Design the upper cover of a robot's ball-shaped torso. It is lowered over a finished steel frame. Datum: the ball's centre, z up, front toward -y.

- Below: a belly shell of 169 mm radius. The joint lies at z = -62 and dips 17 mm in front, 84 mm wide above and 44 mm below. Its four screw pilots are on radius 139 mm, at 55, 125, 239 and 301 degrees.
- Frame: a flat top at z = -15, with M4 threads at x = ±54, y = -45 and 5. The cover passes a 90 mm square plate, turned 5 degrees. Above the flat top, the arm plates at the frame's two ends come in to x = ±61.
- Above: a head ball of 275 mm radius, centred at (0, -13, 233). It is open below, over the frame: the rim of its 305 mm neck hole comes down to about z = 0. No contact.
- Back: a 76 mm post along y at z = -65.
- Sides: 160 mm light rings, seated 149 mm out along (±0.82, -0.31, -0.48), with 76 mm arms through them.
- Wiped wet; 40 a year.

Openings in five directions and fixings inside would need a mould with many slides. At 40 a year I print it in PA12, then fill and paint it white.

The shell is 3 mm thick, with flats for the light rings and 128 mm arm openings. Arm and post openings are centred just below the joint, so they are open at the bottom and the chest drops over the frame.

Two bars, 10 mm wide and 8 mm high, cross the shell and rest on the frame's top. Their inner faces are 98 mm apart, which leaves about 1 mm beside the turned plate. Each takes two M4 screws.

The top is cut by a ball 1.5 mm larger in radius than the head, for an even gap. Four lugs, 5 mm thick, take the belly's screws, and the shells stay 1.2 mm apart.

CAD program (CadQuery, mm):

```python
"""Chest."""

import math
import cadquery as cq

HEAD_R = 275
HEAD_AT = (0, 7, 1550)
TORSO_R, TORSO_WALL, TORSO_AT, NECK_GAP = 169, 3, (0, 20, 1317), 1.5
BELT_Z, BELT_NOTCH, BELT_GAP = -62, (42, 22, 17), 1.2  # the notch: half-width above, half-width below, depth
RING_NORMAL = (0.82, -0.31, -0.48)
RING_OFFSET = 149
ARM_HOLE = 128
POST_D = 76.1
YOKE = 100
YOKE_Z = 1252
CHEST_BAR_X, CHEST_BAR = 54, (10, 8)  # the chest's two bars go down past the 90 mm plate and lie between the arm plates
BELT_LUGS, BELT_LUG_R = (55, 125, 239, 301), 139
CLEAR = {2.5: 2.9, 3: 3.4, 4: 4.5, 5: 5.5, 6: 6.6, 12: 13.5}


def polar(r, angle):
    return (r * math.cos(math.radians(angle)), r * math.sin(math.radians(angle)))


def ring_frame(side):
    """The seat of a light ring, in the torso's coordinates."""
    out = cq.Vector(side * RING_NORMAL[0], *RING_NORMAL[1:]).normalized()
    return cq.Plane(out * RING_OFFSET, cq.Vector(0, 1, 0).cross(out), out)


def torso_ball(inset):
    ball = cq.Workplane("XY").sphere(TORSO_R - inset).rotate((0, 0, 0), (0, 0, 1), 90)
    for side in (-1, 1):
        ball = ball.cut(cq.Workplane(ring_frame(side)).workplane(offset=-inset).circle(TORSO_R).extrude(40 + inset))
    return ball


def below_belt(shift):
    """All that lies under the torso's seam, which dips in a notch at the front."""
    (above, below, depth), z, far = BELT_NOTCH, BELT_Z + shift, TORSO_R + 10
    notch = (
        cq.Workplane("XZ")
        .polyline([(-above + shift / 2, z), (-below + shift / 2, z - depth), (below - shift / 2, z - depth), (above - shift / 2, z)])
        .close()
        .extrude(far)
    )
    return cq.Workplane("XY", origin=(0, 0, z - far)).box(2 * far, 2 * far, far, centered=(True, True, False)).cut(notch)


def torso_shell():
    shell = torso_ball(0).cut(torso_ball(TORSO_WALL))
    for side in (-1, 1):
        shell = shell.cut(
            cq.Workplane(ring_frame(side)).workplane(offset=-TORSO_WALL - 1).circle(ARM_HOLE / 2).extrude(TORSO_WALL + 2)
        )
    post = cq.Workplane("XZ", origin=(0, 0, YOKE_Z - TORSO_AT[2])).circle(POST_D / 2 + 2).extrude(-TORSO_R)
    return shell.cut(post)


def belt_lugs(z0, z1):
    lugs = cq.Workplane("XY")
    for a in BELT_LUGS:
        lugs = lugs.add(
            cq.Workplane("XY", origin=(0, 0, z0))
            .center(BELT_LUG_R + 14, 0)
            .slot2D(40, 12)
            .extrude(z1 - z0)
            .rotate((0, 0, 0), (0, 0, 1), a)
        )
    return lugs.combine().intersect(torso_ball(TORSO_WALL / 2))


CHEST_SCREWS = [(x * CHEST_BAR_X, y * 25) for x in (-1, 1) for y in (-1, 1)]
YOKE_TOP = YOKE_Z + YOKE / 2

bar_z = YOKE_TOP - TORSO_AT[2]
bars = (  # they lie on the frame's flat top
    cq.Workplane("XY", origin=(0, 0, bar_z))
    .pushPoints([(x * CHEST_BAR_X, 0) for x in (-1, 1)])
    .box(CHEST_BAR[0], 2 * TORSO_R, CHEST_BAR[1], centered=(True, True, False))
    .intersect(torso_ball(TORSO_WALL / 2))
)
head = cq.Workplane("XY").sphere(HEAD_R + NECK_GAP).translate(cq.Vector(HEAD_AT) - cq.Vector(TORSO_AT))
bar_holes = (
    cq.Workplane("XY", origin=(0, 0, bar_z - 1))
    .pushPoints([(x, y - TORSO_AT[1]) for x, y in CHEST_SCREWS])
    .circle(CLEAR[4] / 2)
    .extrude(CHEST_BAR[1] + 2)
)
lug_holes = (
    cq.Workplane("XY", origin=(0, 0, BELT_Z - 1))
    .pushPoints([polar(BELT_LUG_R, a) for a in BELT_LUGS])
    .circle(4 / 2)
    .extrude(7)
)
chest = (
    torso_shell()
    .cut(below_belt(BELT_GAP / 2))
    .cut(head)
    .union(bars)
    .union(belt_lugs(BELT_Z, BELT_Z + 5))
    .cut(bar_holes)
    .cut(lug_holes)
)

result = chest
```
